A floor cabinet that tests battery packs hangs and stands on a welded frame. This part is the frame's front corner, left and right. Heights are from its foot.

- It stands on a corner pad, and the roof lies on its upper end at 1,658 mm.
- Members 60 mm square meet its inner side and its back at 0 to 60 mm and at 1,598 to 1,658 mm.
- A lifting-eye block, 51.8 mm square and 25 mm high, must fit inside its upper end.
- Four door hinges are welded to its front at 205, 537, 985 and 1,435 mm, 27 mm from the outer side. A door seal presses on the same face.
- A floor bracket is held to the front by two M8 screws on the centreline, at 30 and 75 mm.
- Two of the four eyes may carry all 900 kg, so each post takes 4,400 N in pull.
- Dry hall, 0 to 40 °C. 400 a year.

The post joins members on two sides, carries hinges and a seal on a third, and takes the lifting pull. A square tube gives flat faces for all of that, so I saw it from S235 tube, 60 x 60 x 4 mm and 1,658 mm long. It is powder coated with the welded frame.

The 52 mm hollow takes the eye block with 0.1 mm at each side only at nominal size. Welded tube may be 0.6 mm small across and 0.4 mm thick in each wall, which leaves 50.6 mm, 1.2 mm too little for the block, and the seam has a bead inside. So I ask the block's designer to make it 50 mm square with 6 mm corners, still 25 mm high, which leaves 0.3 mm at each side in the tightest tube. The bead is ground off over the post's top 30 mm, 5 mm further than the block reaches; the weld round the block fills the gap. The model below shows neither the block nor the seam bead. Direct pull is small: 4,400 N / 860 mm² = 5 N/mm², with a bracket hole taken off. The wall is thicker than this load needs, because the bracket's M8 screws thread straight into it. At 1.25 mm pitch, 4 mm gives them three turns.

Both threads are in the front wall only, 30 and 75 mm from the foot. They belong to this one member, so they are drilled and tapped in a jig before welding. They lie on the centreline, so the same post serves the left and the right corner.

The model, in CadQuery:

```python
"""Front post. The origin is at its mid-height and its front faces -Y; the heights below are from the floor, with the post's foot at BASE_Z."""

import cadquery as cq

BASE_Z, TOP_Z = 105, 1763
TUBE, TUBE_R = 60, 2
POST_WALL = 4  # inside, the seam's bead is ground off over the top 30, for the eye block
MID_Z = (BASE_Z + TOP_Z) / 2
BASE_RAIL_Z = BASE_Z + TUBE / 2
ANCHOR_ZS = (BASE_RAIL_Z, BASE_RAIL_Z + 45)  # M8, for floor brackets

post = (
    cq.Workplane("XY")
    .box(TUBE, TUBE, TOP_Z - BASE_Z)
    .edges("|Z")
    .fillet(TUBE_R)
    .faces(">Z")
    .workplane()
    .rect(TUBE - 2 * POST_WALL, TUBE - 2 * POST_WALL)
    .cutThruAll()
)

holes = (
    cq.Workplane("XZ")
    .pushPoints([(0, z - MID_Z) for z in ANCHOR_ZS])
    .circle(8 / 2)
    .extrude(TUBE)
)

result = post.cut(holes)
```
